A stepper motor turns a ball screw, and this part connects the two shafts. The screw has no bearing of its own at this end, so the joint must also hold it in line with the motor.

Measured from the motor's face: the motor shaft, 8 mm with a 0.5 deep flat, ends at 21.3. The screw's 7.98 mm journal begins at 22 and meets a 16 mm shoulder at 36.5. The motor plate ends at 8. A fixed post below leaves a radius of 11 free.

It carries up to 1.1 N m, in both directions, at up to 960 rpm. Each shaft must be clamped separately, because the motor shaft's axial position is set first and the screw's afterwards. A dealer should be able to release the motor with a hex key. Make 1,000 a year.

Holding the screw in line rules out a flexible type, so this is a rigid clamp. It is turned from 7075-T6, 20 across and 25 long, with the 8 mm bore reamed in the same chucking so that both shafts share one axis. It is anodised.

One slit runs along the whole length. A second cuts halfway across, over the gap between the shafts, and divides one side into two jaws, so each shaft has its own M2.5 screw. The screws sit 6.1 off the axis, which leaves 0.65 mm between the clearance hole and the bore. Their heads are sunk to stay within the free radius.

The middle of the cross slit is 10.15 from the coupling's motor end, so the slit lies 21.15 to 22.15 from the motor's face and each jaw ends 0.85 mm short of the other's shaft. At mid-length it would lie 23.5 to 24.5 from the motor's face. Then 1.5 mm of the journal would sit under the motor's jaw, and only the 0.02 mm between the two shafts' diameters would keep that jaw from gripping both. The motor's jaw is 9.65 long and the screw's 14.35, and 1.15 mm of metal remains between the slit and the nearer screw head's recess.

At 0.5 N m a screw pulls about 0.5 / (0.2 x 0.0025) = 1,000 N. With friction of 0.15 on both sides of the shaft that holds 2 x 0.15 x 1,000 x 0.004 = 1.2 N m, just over the 1.1 asked. The grip should be tested.

The model, in build123d:

```python
"""Coupling. Slit along +y; the cross slit parts the +x half into two jaws.

z = 0 is the end toward the motor, 11.5 from the motor's face; z runs toward the screw.
"""

from build123d import *

CLEARANCE = {2.5: 2.9, 3: 3.4, 5: 5.8}  # clearance hole for each thread size
LEAD_IN = 0.5  # chamfer of the coupling's ends, outside and in the bore
COUPLING_D = 20
COUPLING_L = 25
SLIT_W = 1
CROSS_SLIT_AT = 10.15  # middle of the cross slit, over the gap between the shafts
CLAMP_M, CLAMP_PITCH, CLAMP_OFFSET, CLAMP_SINK_D, CLAMP_SEAT = 2.5, 13, 6.1, 5, 3
SHAFT_D = 8
LOW = (Align.CENTER, Align.CENTER, Align.MIN)
HIGH = (Align.CENTER, Align.CENTER, Align.MAX)


def facing(origin, normal):
    return Plane(origin=origin, z_dir=normal).location


CLAMP_Z = [(COUPLING_L + side * CLAMP_PITCH) / 2 for side in (-1, 1)]

with BuildPart() as coupling:
    Cylinder(COUPLING_D / 2, COUPLING_L, align=LOW)
    Hole(SHAFT_D / 2)
    chamfer(coupling.edges().filter_by(GeomType.CIRCLE), LEAD_IN)
    Box(SLIT_W, COUPLING_D, COUPLING_L, align=(Align.CENTER, Align.MIN, Align.MIN), mode=Mode.SUBTRACT)
    with Locations((0, 0, CROSS_SLIT_AT)):
        Box(COUPLING_D, 2 * COUPLING_D, SLIT_W, align=(Align.MIN, Align.CENTER, Align.CENTER), mode=Mode.SUBTRACT)
    with Locations(*[facing((0, CLAMP_OFFSET, z), (1, 0, 0)) for z in CLAMP_Z]):
        Cylinder(CLAMP_M / 2, COUPLING_D, align=HIGH, mode=Mode.SUBTRACT)
        Cylinder(CLEARANCE[CLAMP_M] / 2, COUPLING_D, align=LOW, mode=Mode.SUBTRACT)
        with Locations((0, 0, CLAMP_SEAT)):
            Cylinder(CLAMP_SINK_D / 2, COUPLING_D, align=LOW, mode=Mode.SUBTRACT)

result = coupling.part
```
